Two of these covers, one turned half round about x, enclose a 56 mm round module of a snake robot; they meet at z = 0. From the front joint (axis z, x rearward), a servo fills x 34.75 to 81.25, y ±17, z ±14.25. Its M2.5 holes at x 38, z ±11 also hold flank covers, whose inner faces lie at y ±19 and which fill z ±17.5. A bracket round the servo reaches z ±17.8 with its screw heads, y ±12, x 70. A 24 mm wide bracket leg, its top at z 21.6, surrounds the front axis, with wires along its middle. The modules ahead and behind swing ±90°; the rear axis is parallel to y at x 70. The rear module's six teeth, 2 mm wide at 5 mm pitch, sweep through this cover. A ladder rung may press the front end with 28 N, for as long as the robot hangs on it. Dry indoor use, up to 65 °C; 140 a year.

The cover must guard the front joint, let teeth through at the rear and still take a rung. I print it in ABS, split face on the bed, so the ribs stand upright and the front cheek bends along its layers. Only the nose touches the bed; the rest starts 7.5 mm or more above it and needs support.

The cheek is rounded at 14 mm about the axis. Two feet at x 5 to 13 stand on the bracket leg's edges and leave 15 mm between them for wires. With 28 N at the tip, 19 mm ahead of the feet, a 2.6 mm cheek sees 28 × 19 / (28 × 2.6² / 6) = 17 MPa, about half of ABS's strength at room temperature. At 65 °C some two thirds of that strength is left, so the cheek works at about three quarters of it. That carries a passing press, but under 28 N held for hours, as when the robot hangs on a ladder, a warm cheek would creep. So ABS misses this need, and the cover must be printed in polycarbonate instead, which keeps some 50 MPa at 65 °C. Most other walls are 1.8 mm.

Six 3 mm slots give each tooth 0.5 mm a side. Behind them a ball nose of 29 mm radius keeps the bend round. Lugs 2 mm thick fill the gap between servo and flank cover, so the same screws hold both. In the nose, one screw bore and one insert hole let two identical halves clamp each other.

The part in CadQuery (millimetres):

```python
"""Back shell. Joint A is the front joint, at the origin, and joint B the rear one; the yoke is the bracket on the front axis, the saddle the one round the servo."""

import math
import cadquery as cq

PITCH = 70
BODY_R = 28
WALL = 1.8
RUN = 0.6  # gap between the shells of two links
FIT = 0.3  # room round what a shell covers
NOSE_R = 29
NOSE_BLEND_R = 16
CHEEK_R = 14
CHEEK_ROOT = 21  # half width where it meets the teeth; this leaves a blunt edge
CHEEK_Z = 23.6  # underside of the cheek; the wires cross the axis below it
CHEEK_WALL = 2.6  # from the tip to the end of the feet, where a rung bends it
CHEEK_RAMP_X = 4
CHEEK_RELIEF = 10  # degrees; the underside rises toward the tip, so that a cheek which a rung bends stays off the wires
TEETH = 6
TOOTH = 2  # and the ribs between the slots
SLOT = 3
TOOTH_TIP_X = 18.2
TOOTH_TIP_R, TOOTH_RAMP = 24.2, 30  # the tips slope down to the ball nose, so that a tread's edge rides over them
COMB_LEAD_IN, TOOTH_TAPER_L, RIB_BEVEL_H = 0.4, 3, 0.7  # off each side of a tooth's tip and of a rib's crest
COMB_PITCH = TOOTH + SLOT
TONGUE = 17.2  # half width of the slotted nose
FORK = TONGUE + (SLOT - TOOTH) / 2  # half width of the room for it
SWEEP_R = BODY_R + RUN
INNER_R = BODY_R - WALL
SERVO_W = 28.5
SERVO_D = 34
SERVO_NEAR = 11.25
CORNER_HOLES_X = (-32, 8)
CORNER_HOLE_Y = 11
SIDE_HOLES_X = (-28, -4)
HORN_FACE = 19
STRIP = 24
YOKE_T = 2.5
SADDLE_T = 2
SLIP = 0.1  # play at each leg, which the screws take up
YOKE_IN, SADDLE_IN = HORN_FACE + SLIP, SERVO_W / 2 + SLIP
YOKE_TOP = YOKE_IN + YOKE_T
SADDLE_SCREWS_X = [PITCH + x for x in SIDE_HOLES_X]
SADDLE_END_X = SADDLE_SCREWS_X[1] + 4
SADDLE_TOP = SADDLE_IN + SADDLE_T
M25_PRINT_CLEAR = 2.9
CAP_BORE_D = 5.2
BUTTON_HEAD_H = 1.4
INSERT_D = 3.5
INSERT_HOLE_L = 5.5
FLANK_Y = SERVO_D / 2 + 2  # inner face of the comb shell, on the lugs
LUG_X0, LUG_X1, LUG_Z, LUG_LEAD_IN = 34.5, 44, 7.5, 0.8
SHELL_SCREW_X = PITCH + CORNER_HOLES_X[0]
HOLLOW_X = 25  # the cheek's channel opens to the full bore
NOSE_SCREW_X, NOSE_SCREW_Y, NOSE_SCREW_SEAT, BOSS_D = PITCH + 20.5, 8, 4.5, 8.4
FOOT_X, FOOT_Y = (5, 13), 7.5  # each cheek rests on the yoke with two feet, and spares the wires
FAR = 120  # past the end of any piece


def block(x, y, z):
    """A box between the given (from, to) on each axis."""
    return cq.Workplane("XY", origin=(x[0], y[0], z[0])).box(x[1] - x[0], y[1] - y[0], z[1] - z[0], centered=False)


def about(half):
    return -half, half


ALL = about(FAR)


def barrel(radius, start, end):
    """A round body along x from start to end."""
    return cq.Workplane("YZ", origin=(start, 0, 0)).circle(radius).extrude(end - start)


def fork_room():
    """All that the link ahead sweeps at joint A. It leaves the cheeks, the teeth and the socket."""
    ramp_l = (SWEEP_R - TOOTH_TIP_R) / math.tan(math.radians(TOOTH_RAMP))
    ramps = (
        cq.Workplane("XZ")
        .polyline([(TOOTH_TIP_X, TOOTH_TIP_R), (TOOTH_TIP_X + ramp_l, SWEEP_R), (TOOTH_TIP_X, SWEEP_R)])
        .close()
        .revolve(360, (0, 0, 0), (1, 0, 0))
        .intersect(block(ALL, ALL, about((TEETH * COMB_PITCH - TOOTH) / 2)))
    )
    flank = [(0, TOOTH / 2 - COMB_LEAD_IN), (TOOTH_TIP_X, TOOTH / 2 - COMB_LEAD_IN), (TOOTH_TIP_X + TOOTH_TAPER_L, TOOTH / 2), (FAR, TOOTH / 2)]
    tooth = cq.Workplane("XZ").polyline([(x, -z) for x, z in flank] + flank[::-1]).close().extrude(FAR, both=True)
    room = cq.Workplane("XZ").circle(SWEEP_R).extrude(2 * BODY_R, both=True)
    for i in range(TEETH):
        room = room.cut(tooth.translate((0, 0, (i - (TEETH - 1) / 2) * COMB_PITCH)))
    ball = cq.Workplane("XY").sphere(NOSE_R + RUN).rotate((0, 0, 0), (0, 0, 1), 180)
    room = room.union(ball).intersect(block(ALL, ALL, about(FORK)))
    under_cheeks = (
        cq.Workplane("XZ")
        .polyline([(-FAR, -CHEEK_Z), (CHEEK_RAMP_X, -CHEEK_Z), (TOOTH_TIP_X, -FORK), (TOOTH_TIP_X, FORK), (CHEEK_RAMP_X, CHEEK_Z), (-FAR, CHEEK_Z)])
        .close()
        .extrude(2 * BODY_R, both=True)
    )
    round_cheeks = (
        cq.Workplane("XY")
        .moveTo(-FAR, -BODY_R)
        .lineTo(TOOTH_TIP_X, -BODY_R)
        .lineTo(TOOTH_TIP_X, -CHEEK_ROOT)
        .lineTo(CHEEK_RAMP_X, -CHEEK_R)
        .lineTo(0, -CHEEK_R)
        .threePointArc((-CHEEK_R, 0), (0, CHEEK_R))
        .lineTo(CHEEK_RAMP_X, CHEEK_R)
        .lineTo(TOOTH_TIP_X, CHEEK_ROOT)
        .lineTo(TOOTH_TIP_X, BODY_R)
        .lineTo(-FAR, BODY_R)
        .close()
        .extrude(2 * BODY_R, both=True)
    )
    return room.union(under_cheeks).union(round_cheeks).union(ramps)


def slot_side(middle, side):
    """One side of a slot, seen along the link: the rib's flank with a bevel at each crest."""
    y = middle + side * SLOT / 2
    crest = math.sqrt(BODY_R**2 - (y + side * COMB_LEAD_IN) ** 2)
    bevel = [(y, crest - RIB_BEVEL_H), (y + 2 * side * COMB_LEAD_IN, crest + RIB_BEVEL_H)]
    return [(y, -side * z) for y, z in bevel[::-1]] + [(y, side * z) for y, z in bevel]


def nose_room():
    """All that the link behind sweeps at joint B. It leaves the ball nose and the ribs between the slots."""
    slots = cq.Workplane("YZ")
    for slot in range(TEETH):
        middle = (slot - (TEETH - 1) / 2) * COMB_PITCH
        slots = slots.polyline(slot_side(middle, 1) + slot_side(middle, -1)).close()
    sweep = cq.Workplane("XY", origin=(PITCH, 0, 0)).circle(SWEEP_R).extrude(2 * BODY_R, both=True)
    ball = cq.Workplane("XY").sphere(NOSE_R).rotate((0, 0, 0), (1, 0, 0), 90).translate((PITCH, 0, 0))
    slots = slots.extrude(PITCH).intersect(sweep).cut(ball)
    beside = sweep.union(block((PITCH - CHEEK_R - RUN, FAR), ALL, about(2 * BODY_R))).cut(block(ALL, about(TONGUE), ALL))
    return slots.union(beside)


def link_skin():
    """The outside of one link as one solid; its four shells are cut from it."""
    # centre of the blend between the barrel and the ball nose, from joint B
    blend_x = math.sqrt((NOSE_R - NOSE_BLEND_R) ** 2 - (BODY_R - NOSE_BLEND_R) ** 2)
    blend_z = BODY_R - NOSE_BLEND_R
    reach = NOSE_R / (NOSE_R - NOSE_BLEND_R)
    diagonal = NOSE_R * math.sqrt(0.5)
    skin = (
        cq.Workplane("XZ")
        .moveTo(-BODY_R, 0)
        .lineTo(-BODY_R, -BODY_R)
        .lineTo(PITCH + blend_x, -BODY_R)
        .tangentArcPoint((PITCH + blend_x * reach, -blend_z * reach), relative=False)
        .threePointArc((PITCH + diagonal, -diagonal), (PITCH + NOSE_R, 0))
        .close()
        .revolve(360, (0, 0, 0), (1, 0, 0))
    )
    return skin.cut(fork_room()).cut(nose_room())


def cheek_room():
    """The channel under each cheek, for the yoke's leg and the wires."""
    width = STRIP + 2 * FIT
    bore = (
        cq.Workplane("XZ")
        .polyline([(-BODY_R, 0), (-BODY_R, CHEEK_WALL - BODY_R), (FOOT_X[1], CHEEK_WALL - BODY_R), (FOOT_X[1] + CHEEK_WALL - WALL, -INNER_R),
                   (PITCH, -INNER_R), (PITCH, 0)])
        .close()
        .revolve(360, (0, 0, 0), (1, 0, 0))
    )
    return cq.Workplane("XY").center(HOLLOW_X / 2, 0).slot2D(HOLLOW_X + width, width).extrude(BODY_R, both=True).intersect(bore)


def cheek_relief():
    """The wedge that comes off the underside of each cheek's tip."""
    rise = (BODY_R - CHEEK_RAMP_X) * math.tan(math.radians(CHEEK_RELIEF))
    return (
        cq.Workplane("XZ")
        .polyline([(-BODY_R, CHEEK_Z), (-CHEEK_RAMP_X, CHEEK_Z), (-BODY_R, CHEEK_Z + rise)])
        .close()
        .extrude(BODY_R, both=True)
        .mirror("XY", union=True)
    )


def cheek_feet(along):
    """Two feet over the edges of a yoke's leg, with the wires between them."""
    return (
        block(along, about(STRIP / 2 + FIT), (YOKE_TOP, FAR))
        .cut(block(ALL, about(FOOT_Y), ALL))
        .intersect(barrel(INNER_R, 0, PITCH))
    )


def make_back_shell():
    """Cheek, back, slotted comb and half of the ball nose. Two make a link, turned half round."""
    waist_room = (
        barrel(INNER_R, HOLLOW_X, PITCH)
        .cut(cq.Workplane("XY", origin=(PITCH, 0, 0)).circle(SWEEP_R + WALL).extrude(FAR / 2, both=True))
        .cut(block((LUG_X0, FAR), (SERVO_D / 2, FAR), ALL))
        .cut(block((LUG_X0, FAR), (-FAR, -SERVO_D / 2), ALL))
    )
    bosses = (
        cq.Workplane("XY")
        .pushPoints([(NOSE_SCREW_X + BOSS_D, y) for y in about(NOSE_SCREW_Y)])
        .slot2D(3 * BOSS_D, BOSS_D)
        .extrude(BODY_R, both=True)
    )
    ball_room = (
        cq.Workplane("XY")
        .sphere(NOSE_R - WALL)
        .rotate((0, 0, 0), (0, 1, 0), 90)
        .rotate((0, 0, 0), (1, 0, 0), 90)
        .translate((PITCH, 0, 0))
        .intersect(barrel(INNER_R, 0, FAR))
        .intersect(block(ALL, about(TONGUE - WALL), ALL))
        .cut(bosses)
    )
    servo_room = SERVO_W / 2 + FIT
    shell = (
        link_skin()
        .intersect(block(ALL, ALL, (0, FAR)))
        .cut(block((-FAR, LUG_X0), ALL, about(FORK)))
        # seat of the comb shell
        .cut(block(ALL, (FLANK_Y, FAR), about(FORK)))
        .cut(block(ALL, (-FAR, -FLANK_Y), about(FORK)))
        .cut(block((0, LUG_X1), about(SERVO_D / 2), about(servo_room)))
        .cut(block((0, LUG_X1), ALL, about(LUG_Z)))
        .cut(block((LUG_X1, PITCH + SERVO_NEAR + FIT), ALL, about(servo_room)))
    )
    shell = (
        shell.edges("|X")
        .filter(lambda e: abs(e.Center().z - LUG_Z) + abs(abs(e.Center().y) - SERVO_D / 2) < 0.01)
        .chamfer(LUG_LEAD_IN)
    )
    shell = (
        shell.cut(block((LUG_X0, SADDLE_END_X + FIT), about(STRIP / 2 + FIT), about(SADDLE_TOP + FIT)))
        .cut(block((LUG_X0, SADDLE_SCREWS_X[0] + CAP_BORE_D / 2), about(STRIP / 2 + FIT), about(SADDLE_TOP + BUTTON_HEAD_H + FIT)))
        .cut(cheek_room())
        .union(cheek_feet(FOOT_X))
        .cut(cheek_relief())
        .cut(waist_room)
        .cut(ball_room)
    )
    # screws through the lugs into the servo's corner holes
    lug_holes = cq.Workplane("XZ", origin=(SHELL_SCREW_X, 0, CORNER_HOLE_Y)).circle(M25_PRINT_CLEAR / 2).extrude(BODY_R, both=True)
    nose_bore = cq.Workplane("XY", origin=(NOSE_SCREW_X, NOSE_SCREW_Y, NOSE_SCREW_SEAT)).circle(CAP_BORE_D / 2).extrude(BODY_R)
    nose_hole = cq.Workplane("XY", origin=(NOSE_SCREW_X, NOSE_SCREW_Y, 0)).circle(M25_PRINT_CLEAR / 2).extrude(NOSE_SCREW_SEAT)
    insert_hole = cq.Workplane("XY", origin=(NOSE_SCREW_X, -NOSE_SCREW_Y, 0)).circle(INSERT_D / 2).extrude(INSERT_HOLE_L)
    return shell.cut(lug_holes).cut(nose_bore).cut(nose_hole).cut(insert_hole)


result = make_back_shell()
```
